A panelboard's breakers stand in two columns over live bars. This strap links an outer bar to the line terminal of the breaker pole nearest to it, at up to 150 A.

- Datum: the M6 bolt that clamps the strap's lower end; "outward" is away from the panel's middle.
- Breaker terminal: an M5 screw from the front into a flat face 115 mm above the bolt. The breaker sits outward, its base 12 mm lower.
- Right column: the strap bears on the bar's face, 31.05 mm outward of the M5 screw.
- Left column: it bears on another strap, whose face is 27.05 mm outward of the M5 screw. The same piece, turned round, must fit.
- The bar's top edge is 15.5 mm above the bolt.
- Poles stand 34.925 mm apart. Breaker walls part the bare terminals; tape covers the run between the joints.
- Joints may rise 65 K. Indoors; 9,000 a year.

One piece can serve both columns if its two faces lie where the two joints need them: 31.05 - 27.05 = 4 mm apart. That sets the thickness. At 16 mm wide the strap carries 150/64 = 2.3 A/mm² and leaves 18.9 mm to the next pole's strap. The breaker's walls part the bare pads there.

The pad leaves its outer end to the breaker, and the strap turns down at the inner end. It drops 20 mm, then slopes outward under the pad to the joint. The lower bend is 43 mm above the bolt, well over the bar's edge. 

It is flat ETP copper, bent on a busbar bender. The 6.6 mm bolt hole and the M5 thread are made afterwards in a jig, so bending errors don't shift them. The thread is in the strap itself, because a nut under the pad would be out of reach. The joint faces are silver plated.

The model, in FreeCAD:

```python
"""Short strap."""

import FreeCAD as App
import Part
from FreeCAD import Vector

CLEARANCE = {4: 4.5, 5: 5.5, 6: 6.6, 8: 9, 10: 10.5}  # ISO 273 holes, by screw
BAR_PITCH = 82.55
STRAP_T, STRAP_W, STRAP_R = 4, 16, 4
BOLT_Z, STRAP_TAIL = 97, 11
STRAP_BOLT_D = 6
PAD_SCREW_D = 5
PAD_Z, PAD_IN, PAD_SCREW_X, PAD_OUT = 212, 39, 55.5, 68.5
SHORT_KNEES = (190, 140)


def fold(line, t, r):
    """Section of a folded sheet: line is its middle, t its thickness, r the inside radius."""
    points = [Vector(x, 0, z) for x, z in line]
    ways = [(b - a).normalize() for a, b in zip(points, points[1:])]
    normals = [Vector(-w.z, 0, w.x) for w in ways]
    edges = []
    for side in (1, -1):
        offset = side * t / 2
        start = points[0] + normals[0] * offset
        for knee, m, n in zip(points[1:], normals, normals[1:]):
            # both faces bend about one centre, on the inside of the knee
            bend = r + t / 2 if m.cross(n).y < 0 else -(r + t / 2)
            centre = knee + (m + n) * (bend / (1 + m.dot(n)))
            reach = offset - bend
            a = centre + m * reach
            middle = centre + (m + n).normalize() * reach
            b = centre + n * reach
            edges.append(Part.LineSegment(start, a).toShape())
            edges.append(Part.Arc(a, middle, b).toShape())
            start = b
        edges.append(Part.LineSegment(start, points[-1] + normals[-1] * offset).toShape())
    for point, normal in ((points[0], normals[0]), (points[-1], normals[-1])):
        edges.append(Part.LineSegment(point - normal * (t / 2), point + normal * (t / 2)).toShape())
    return Part.Face(Part.Wire(Part.sortEdges(edges)[0]))


def twin_line(*knees):
    """Middle line of a twin strap from pad to foot. Origin: on the panel's middle, level with the bolt."""
    pad = PAD_Z - STRAP_T / 2
    line = [(PAD_OUT, pad), (PAD_IN, pad), *knees, (knees[-1][0], BOLT_Z - STRAP_TAIL)]
    return [(x, z - BOLT_Z) for x, z in line]


SHORT_LINE = twin_line((PAD_IN, SHORT_KNEES[0]), (BAR_PITCH + STRAP_T / 2, SHORT_KNEES[1]))
line = SHORT_LINE

section = fold(line, STRAP_T, STRAP_R)
section.translate(Vector(0, -STRAP_W / 2, 0))
strap = section.extrude(Vector(0, STRAP_W, 0))

pad_hole = Part.makeCylinder(PAD_SCREW_D / 2, STRAP_T, Vector(PAD_SCREW_X, 0, PAD_Z - BOLT_Z - STRAP_T))  # tapped
bolt_hole = Part.makeCylinder(
    CLEARANCE[STRAP_BOLT_D] / 2, 2 * STRAP_T, Vector(line[-1][0] - STRAP_T, 0, 0), Vector(1, 0, 0)
)
strap = strap.cut(pad_hole).cut(bolt_hole)

result = strap
Part.show(result)
```
